Two of these posts hold the three brass plates of a miniature gearbox at their distances. z counts from the motor's face, along the post.

- Rear plate, z = 0 to 0.8 mm: hole 1.5 mm, countersunk to 2.1 mm at 90 degrees on the motor's side. The motor lies flat against this plate.
- Middle plate, z = 2.5 to 3.3 mm: hole 2 mm.
- Front plate, z = 6.5 to 7.3 mm: hole 1.5 mm. A rib of the case stands 0.05 mm in front of it.
- The gears are stacked in from the front, so the middle and front plates must go on from there, one after the other.
- A wheel's teeth pass 1.47 mm from the post's axis between z = 5.1 and 6.3 mm.
- For sizing, take the gearbox's 23.5 N mm of output torque as a couple on the posts, 8 mm apart: 2.9 N sideways on each at the front plate.
- We need 200,000 a year.

Since two plates go on from the front, the post steps down in that direction, and shoulders at z = 2.5 and 6.5 mm set the plates' places. A 2.6 mm collar runs from 0.8 to 2.5 mm, between the rear and middle plates. The middle plate sits on a knurled land of 2.02 mm, 0.02 mm over its hole. Beyond it the body is 1.9 mm, so that plate slides freely up to its land, and the wheel's teeth clear the body by 0.5 mm. The front plate grips a 1.52 mm tenon, tapered at its tip as a lead-in.

At the rear, a 1.5 mm tenon is staked into the countersink and ends flush, so the motor still lies flat.

C260 brass is ductile enough for both heading and staking, and heading 200,000 a year wastes no bar. The weakest place is the rear tenon at its shoulder. Taken as a free cantilever, it sees 2.9 x 6.1 / 0.33 = 54 MPa, which cold-worked brass carries easily.

CAD program (build123d, mm):

```python
"""Post. The rear end is staked flush into its plate's countersink."""

from build123d import *

PLAY = 0.1
RUN = 0.15
SEAT_D = 2
PRESS = 0.02
PLATE_T = 0.8
MIDDLE_AT = 2.5
FRONT_AT = 6.5
POST_D, TENON_D, SINK_D = 2.6, 1.5, 2.1
GEARBOX_L = FRONT_AT + PLATE_T


def turned(*outline):
    """A solid of revolution about z from (diameter, z) corners."""
    with BuildPart() as part:
        with BuildSketch(Plane.XZ):
            Polygon(*[(d / 2, z) for d, z in outline], align=None)
        revolve(axis=Axis.Z)
    return part.part


POST_BODY = [
    (TENON_D, PLATE_T), (POST_D, PLATE_T), (POST_D, MIDDLE_AT), (SEAT_D + PRESS, MIDDLE_AT), (SEAT_D + PRESS, MIDDLE_AT + PLATE_T),
    (SEAT_D - PLAY, MIDDLE_AT + 1), (SEAT_D - PLAY, FRONT_AT), (TENON_D + PRESS, FRONT_AT), (TENON_D + PRESS, GEARBOX_L - RUN),
    (TENON_D - RUN, GEARBOX_L), (0, GEARBOX_L)]

result = turned((0, 0), (SINK_D, 0), (TENON_D, (SINK_D - TENON_D) / 2), *POST_BODY)
```
